Oil splash and dust must be kept off an encoder, 50 across and 41.6 high, at the back of an 86 mm square motor with grooved corners; heights start at the rear shield's face, with up to 66 free. The shield has a pilot ring 74.4 across and 3 high, M4 threads at (±38.3, ±23) and (±23, ∓38.3), and screw heads 7.6 across and 4.9 high at the mirrored places; a 1.5 rubber gasket between must be squeezed to 1.2 and stay so for years. On the +y side, 43 from the axis, a cable hood stands at 14 to 43, 30 wide, with M3 screws at height 26, ±10.5, over the way in for five thin wires, and 20,000 covers are needed a year.

Five closed sides with pockets and a side opening suit moulding at this number. PA6 with 30% glass stands oil and stays stiff with 2.5 walls and 1 degree of draft. The deep pockets at the eight screws have half a degree, and the wall outside them is thinner: under 2 at the shield's screws, and down to 1.0 at the cover's own. The cover ends at 46, with 1.9 of air over the encoder.

Plastic creeps under a screw, and the gasket would then go slack. So the holes are 5.6 across, for steel sleeves that carry the screws' load, and feet 1.2 high beside them stop the cover at the right squeeze.

Notches 7.5 deep clear the shield's screw heads, and recesses of the same depth at the back sink the cover's own. The corners follow the motor's grooves. On the +y side a level seat takes the hood. Its wire window, the two holes for threaded inserts and the pockets beside them all face one way, so one slide forms them.

The model, in CadQuery:

```python
"""Encoder cover. Its rim is at z = 0, 1.2 above the rear shield's face; SIGNAL_Z and COVER_WINDOW_Z count from the motor's mounting face, 154 before the shield's."""

import math
import cadquery as cq

PILOT_PLAY = 0.1
GASKET_GAP = 1.2
FRAME = 86
GROOVE_AT, GROOVE_R, EDGE_R = 29, 6, 3  # corner grooves: their walls from the axis, inner and outer radius
HOUSING_L, SHIELD_T, BODY_L = 144.5, 9.5, 200
TIE_X, TIE_Y, TIE_ROOM = 38.3, 23, 4.3  # the screws of shield and cover, one of each at every corner
SHIELD_TIES = [(TIE_X, -TIE_Y), (TIE_Y, TIE_X), (-TIE_X, TIE_Y), (-TIE_Y, -TIE_X)]
COVER_TIES = [(x, -y) for x, y in SHIELD_TIES]
COVER_WALL, COVER_INSET, COVER_DRAFT, COVER_EDGE_R, COVER_CORNER_R = 2.5, 0.25, 1, 3.5, 4
NOTCH_L, RECESS_L = 7.5, 7.5  # room for the heads of the shield's screws, and of its own
LOBE_POCKET = (6.3, 7.5, 2.5)
COVER_SLEEVE = (5.5, 4.2)  # steel tubes carry the screws' preload past the plastic
COVER_WINDOW, COVER_WINDOW_Z = (10, 12), 186
INSERT_D = 4
INSERT_HOLE = 5
INSERT_PAD = (8, 6.6)
SIGNAL_Z = 168
SIGNAL_L = 29
SIGNAL_W = 30
SIGNAL_NOSE = (4.5, 18)
SIGNAL_SCREW = (12, 10.5)
HALF = FRAME / 2
SHIELD_END = HOUSING_L + SHIELD_T
COVER_Z = SHIELD_END + GASKET_GAP
COVER_L = BODY_L - COVER_Z


def lean(height, angle):
    return height * math.tan(math.radians(angle))


SIGNAL_SCREWS = [(SIGNAL_SCREW[0], side * SIGNAL_SCREW[1]) for side in (1, -1)]


def rounded(length, width, radius):
    return cq.Sketch().rect(length, width).vertices().fillet(radius)


def outlet_plane(z):
    """The outlet side: its x runs to the rear from z, its y is the motor's x."""
    return cq.Workplane(cq.Plane(origin=(0, HALF, z), xDir=(0, 0, 1), normal=(0, 1, 0)))


def body_outline(inset=0, edge=EDGE_R):
    """The square with its four corner grooves."""
    half, wall = HALF - inset, GROOVE_AT - inset
    inner = cq.selectors.BoxSelector((-wall - 1, -wall - 1, -1), (wall + 1, wall + 1, 1))
    return (
        cq.Sketch()
        .rect(2 * half, 2 * wall)
        .rect(2 * wall, 2 * half)
        .clean()
        .vertices(">X or <X or >Y or <Y")
        .fillet(edge)
        .reset()
        .vertices(inner)
        .fillet(GROOVE_R + inset)
        .reset()
    )


def corner_rooms(ties, z=0, radius=TIE_ROOM):
    """The room round the heads of these screws, open to the outside."""
    return (
        cq.Workplane("XY", origin=(0, 0, z))
        .pushPoints([(x + math.copysign(10, x), y + math.copysign(10, y)) for x, y in ties])
        .placeSketch(rounded(20 + 2 * radius, 20 + 2 * radius, radius))
    )


def signal_seat():
    """The encoder hood's foot: a box with a narrower nose for the lead."""
    box = (
        outlet_plane(SIGNAL_Z - COVER_Z)
        .pushPoints([((SIGNAL_NOSE[0] + SIGNAL_L) / 2, 0)])
        .placeSketch(rounded(SIGNAL_L - SIGNAL_NOSE[0], SIGNAL_W, 3.5))
        .extrude(-COVER_WALL)
    )
    nose = (
        outlet_plane(SIGNAL_Z - COVER_Z)
        .pushPoints([(SIGNAL_L / 2, 0)])
        .placeSketch(rounded(SIGNAL_L, SIGNAL_NOSE[1], 2))
        .extrude(-COVER_WALL)
    )
    return box.union(nose)


def cover_outside():
    rim = body_outline(COVER_INSET)
    end = body_outline(COVER_INSET + lean(COVER_L, COVER_DRAFT), COVER_CORNER_R)
    return (
        cq.Workplane("XY")
        .placeSketch(rim, end.moved(cq.Location((0, 0, COVER_L))))
        .loft(ruled=True)
        .faces(">Z")
        .edges()
        .fillet(COVER_EDGE_R)
        .union(signal_seat())  # a level seat for the hood
    )


def cover_recesses():
    """What the cover's outside gives up to its own four screws."""
    return corner_rooms(COVER_TIES, COVER_L - RECESS_L).extrude(RECESS_L + 1, taper=-COVER_DRAFT)


def cover_room():
    """The inside, with a lobe round each of the eight screws and two pads for the hood's inserts."""
    side = 2 * (HALF - COVER_INSET - COVER_WALL)
    depth = COVER_L - COVER_WALL
    room = cq.Workplane("XY").rect(side, side).extrude(depth, taper=COVER_DRAFT)
    for ties in (SHIELD_TIES, COVER_TIES):
        room = room.cut(corner_rooms(ties, radius=TIE_ROOM + COVER_WALL).extrude(depth + 1, taper=-COVER_DRAFT))
    groove = GROOVE_AT - COVER_WALL + 10
    grooves = (
        cq.Workplane("XY")
        .pushPoints([(x, y) for x in (-groove, groove) for y in (-groove, groove)])
        .placeSketch(rounded(20, 20, GROOVE_R))
        .extrude(depth + 1, taper=-COVER_DRAFT)
    )
    start = SIGNAL_Z + SIGNAL_SCREW[0] - COVER_Z - INSERT_PAD[0] / 2
    pads = (
        cq.Workplane("XY", origin=(0, 0, start))
        .pushPoints([(y + math.copysign(4, y), HALF) for x, y in SIGNAL_SCREWS])
        .placeSketch(rounded(INSERT_PAD[0] + 8, 2 * INSERT_PAD[1], 1.5))
        .extrude(COVER_L - start, taper=-COVER_DRAFT / 2)
    )
    return room.cut(grooves).cut(pads)


def cover_side_holes():
    """Window, insert holes, and pockets that keep the pads' wall even; all lie under the hood."""
    window = (
        outlet_plane(COVER_WINDOW_Z - COVER_Z)
        .placeSketch(rounded(COVER_WINDOW[1], COVER_WINDOW[0], 2))
        .extrude(-COVER_WALL - 1.5, taper=COVER_DRAFT)
    )
    inserts = outlet_plane(SIGNAL_Z - COVER_Z).pushPoints(SIGNAL_SCREWS).circle(INSERT_D / 2).extrude(-INSERT_HOLE)
    pockets = (
        outlet_plane(SIGNAL_Z - COVER_Z)
        .pushPoints([(x + 9.5, y) for x, y in SIGNAL_SCREWS])
        .placeSketch(rounded(10, INSERT_D, 1.5))
        .extrude(COVER_WALL - INSERT_PAD[1], taper=2 * COVER_DRAFT)
    )
    return window.union(inserts).union(pockets)


across, along, radius = LOBE_POCKET
feet = (
    corner_rooms(COVER_TIES, radius=TIE_ROOM + 1)
    .extrude(-GASKET_GAP)
    .intersect(cq.Workplane("XY").placeSketch(body_outline(COVER_INSET + 0.3)).extrude(-GASKET_GAP))
)
cover = (
    cover_outside()
    .cut(cover_recesses())
    .cut(cover_room())
    .cut(cover_side_holes())
    .union(feet)  # feet that set the gasket's squeeze
    .cut(corner_rooms(SHIELD_TIES).extrude(NOTCH_L, taper=COVER_DRAFT))
)
for (x, y), depth in (((TIE_X - 0.6, 0.4 - TIE_Y), COVER_L - COVER_WALL), ((TIE_X, TIE_Y - 0.4), COVER_L - RECESS_L - COVER_WALL)):
    pocket = (
        cq.Workplane("XY", origin=(x, y, -GASKET_GAP))
        .placeSketch(rounded(across, along, radius))
        .extrude(depth + GASKET_GAP, taper=COVER_DRAFT / 2)
    )
    for k in range(4):
        cover = cover.cut(pocket.rotate((0, 0, 0), (0, 0, 1), 90 * k))
sleeves = (
    cq.Workplane("XY", origin=(0, 0, COVER_L - RECESS_L))
    .pushPoints(COVER_TIES)
    .circle((COVER_SLEEVE[0] + PILOT_PLAY) / 2)
    .extrude(-COVER_WALL - 0.1)
)

result = cover.cut(sleeves)
```
